Inside the telescopic beam of a cable-drum machine, a lead screw pulls on a bronze nut with up to 9 kN, either way, and this piece passes that pull into the end of a steel tube of 216 mm bore. The nut's 63 mm body goes into the tube, its 16 mm thick flange stays outside the tube's end, and four M8 × 35 screws on a 78 mm circle hold it. The piece is welded in, must leave the nut on the tube's axis, and sees grease but no weather; 30 a year.

A round disc is the direct way from a central nut to a tube wall. Its blank is laser cut from S235, which welds to the tube, with 2 mm to spare at the rim and in the middle hole. Both are then turned to size, for a laser's cut through 25 mm can be several tenths of a millimetre out in size and slope, as much as the gaps that the disc needs. The four holes are drilled 6.8 mm and tapped M8.

The disc is 215.6 mm across, so it slips into the 216 mm bore with 0.2 mm all round and is centred closely before welding. The middle hole is 63.5 mm, a loose fit on the nut's body, so the nut can settle on the screw's line before its screws are tightened.

Thickness is 25 mm. The screws pass the 16 mm flange and reach 19 mm into the plate, more than two diameters of thread, while their tips stay inside it. Each carries 9 / 4 = 2.3 kN when the pull is away from the plate. The same thickness keeps the disc stiff between the screw circle and the weld.

The model, in OpenSCAD:

```openscad
// Nut plate.

$fn = 192;

INNER_D = 240;
INNER_WALL = 12;
CLAMP_NUT = [63, 95, 16, 73, 78];
NUT_PLATE_T = 25;
eps = 0.01;

module circle_of(pcd, count = 4, first = 45) {
    for (k = [0 : count - 1])
        rotate(first + k * 360 / count)
            translate([pcd / 2, 0])
                children();
}

// Through hole in the plate.
module pierce(d) {
    translate([0, 0, -eps])
        cylinder(d = d, h = NUT_PLATE_T + 2 * eps);
}

difference() {
    cylinder(r = INNER_D / 2 - INNER_WALL - 0.2, h = NUT_PLATE_T);
    pierce(CLAMP_NUT[0] + 0.5);
    circle_of(CLAMP_NUT[4]) pierce(8);
}
```
